An axis of a positioning stage needs a carriage that joins ball nut, guide blocks and whatever the axis moves. Heights are from the screw's axis, lengths from the carriage's middle. Two guide blocks, 27 mm wide with 21.7 mm of steel length, have their tops at −18 and their middles at −14 and +21; each has four M3 threads, 20 across by 15 along. The nut's flange seats at −32.5, with a 28 mm body and six M5 screws on a 38 mm circle. The moved piece sits at +20 on four M5 screws, 34 across by 25 along, and two 4 mm dowels 36 apart. A switch flag goes on either side, 24 mm out, with M4 screws at ±5. The moved piece loads it with 24 N m standing and 43 N m in a stop; the screw pushes with up to 680 N. Indoors, dry; 800 a year.

Everything meets in one block, so I mill it from solid 6061-T6, 48 × 40 × 65 mm, and anodise it. The 65 mm covers the steel of both blocks, which take the tipping moment as a pair of forces 35 mm apart.

The blocks lie in a groove 2 mm deep and 27.3 mm wide. Their ground sides are pushed against one wall and the other stands 0.3 mm clear, so one face alone sets the direction. Their eight screws can only be reached from above, through 6.2 mm holes that cross the nut's bore. They must be tightened before the nut goes in. A 3 mm wall is left under their heads.

The bore is 28.2 mm, 0.2 mm over the nut, which can then find the screw's line before its flange is tightened. The top threads are 11 mm deep and pass beside the bore.

CAD program (FreeCAD, mm):

```python
"""Carriage."""

import math

import FreeCAD as App
import Part
from FreeCAD import Vector

AXIS = 50  # height of the screw's axis above the underside of the extrusion that carries the rail
LEAD_IN = 0.5  # chamfer at the mouth of every seat
PITCH = {2.5: 0.45, 3: 0.5, 4: 0.7, 5: 0.8}
TAP_DRILL = {3: 2.5, 4: 3.3, 5: 4.2}
CLEAR = {3: 3.4, 4: 4.5, 5: 5.5, 6: 6.6}
COUNTERBORE = {3: 6.2, 4: 8, 5: 9.5, 6: 11}
RUN_OUT = 3  # pitches of drilled hole under a blind thread
DOWEL_D = 4
DOWEL_HOLE = 6
DOWEL_PRESS = 3.98  # its hole in the carriage, a press fit
REAM_STOCK = 0.2
BEAM_H = 20
TRACK_DEEP = 1
RAIL_FOOT = BEAM_H - TRACK_DEEP
BLOCK_W = 27
BLOCK_H = 13
BLOCK_HOLES = 20
BLOCK_PITCH = 15  # along its four M3; this carriage takes the standard size of guide block
BLOCKS_AT = (-14, 21)  # their middles, from the carriage's
BALL_NUT_D = 28
FLANGE_PCD, FLANGE_ANGLES = 38, (0, 45, 135, 180, 225, 315)
CAR_L, CAR_W, CAR_H = 65, 48, 40
CAR_HOLES, CAR_TAP = (34, 25), 11  # four M5, across and along, and their depth
CAR_DOWELS = 18  # to each side
NUT_SEAT = BALL_NUT_D + 0.2  # the nut finds the screw's line before its flange is tightened
FLANGE_TAP = 7.2
BLOCK_SEAT = 3  # wall under the heads of the blocks' screws
BLOCK_WAY = BLOCK_W + 0.3  # the groove in which they lie
WAY_X = (BLOCK_W - BLOCK_WAY) / 2  # its middle: the blocks' ground sides lie against its +x wall, and the other wall stands clear
FLAG_HOLES, FLAG_TAP = 10, 6  # two M4 in each side


def drill_depth(d, depth):
    return depth + RUN_OUT * PITCH[d]


def blind_thread(d, depth, at, into):
    """Cutters for a tapped blind hole."""
    return [
        Part.makeCylinder(d / 2, depth, at, into),
        Part.makeCylinder(TAP_DRILL[d] / 2, drill_depth(d, depth), at, into),
    ]


def seat(d, depth, at, into):
    """Cutters for a round seat with its lead-in."""
    mouth = d / 2 + LEAD_IN
    return [
        Part.makeCylinder(d / 2, depth, at, into),
        Part.makeCone(mouth, 0, mouth, at, into),
    ]


def ring_of(radius, angles):
    return [(radius * math.cos(math.radians(a)), radius * math.sin(math.radians(a))) for a in angles]


def grid_of(width, length):
    return [(x * width / 2, y * length / 2) for x in (-1, 1) for y in (-1, 1)]


BLOCK_TOP = RAIL_FOOT + BLOCK_H - AXIS  # from the screw's axis
BLOCK_SCREWS = [(x, middle + z) for middle in BLOCKS_AT for x, z in grid_of(BLOCK_HOLES, BLOCK_PITCH)]
TOP_SCREWS = grid_of(*CAR_HOLES)


def make_carriage():
    """About the screw's axis, with heights along y and lengths along z; the nut's flange seats on the end toward -z."""
    carriage = Part.makeBox(CAR_W, CAR_H, CAR_L, Vector(-CAR_W / 2, -CAR_H / 2, -CAR_L / 2))
    down = Vector(0, -1, 0)
    along = Vector(0, 0, 1)

    # seat of the two size 12 blocks
    cutters = [Part.makeBox(BLOCK_WAY, CAR_H, 2 * CAR_L, Vector(WAY_X - BLOCK_WAY / 2, BLOCK_TOP - CAR_H, -CAR_L))]

    # flange of the 16 x 10 ball nut
    cutters += seat(NUT_SEAT, 2 * CAR_L, Vector(0, 0, -CAR_L / 2), along)
    for x, y in ring_of(FLANGE_PCD / 2, FLANGE_ANGLES):
        cutters += blind_thread(5, FLANGE_TAP, Vector(x, y, -CAR_L / 2), along)

    # the key passes down to the blocks' screws
    for x, z in BLOCK_SCREWS:
        at = Vector(x, CAR_H / 2, z)
        cutters.append(Part.makeCylinder(COUNTERBORE[3] / 2, CAR_H / 2 - BLOCK_TOP - BLOCK_SEAT, at, down))
        cutters.append(Part.makeCylinder(CLEAR[3] / 2, CAR_H, at, down))

    for x, z in TOP_SCREWS:
        cutters += blind_thread(5, CAR_TAP, Vector(x, CAR_H / 2, z), down)

    for x in (-CAR_DOWELS, CAR_DOWELS):
        at = Vector(x, CAR_H / 2, 0)
        cutters += seat(DOWEL_PRESS, DOWEL_HOLE, at, down)
        cutters.append(Part.makeCylinder((DOWEL_D - REAM_STOCK) / 2, DOWEL_HOLE + 1, at, down))

    for side in (-1, 1):
        for y in (-FLAG_HOLES / 2, FLAG_HOLES / 2):
            cutters += blind_thread(4, FLAG_TAP, Vector(side * CAR_W / 2, y, 0), Vector(-side, 0, 0))

    for cutter in cutters:
        carriage = carriage.cut(cutter)
    return carriage


result = make_carriage()
Part.show(result)
```
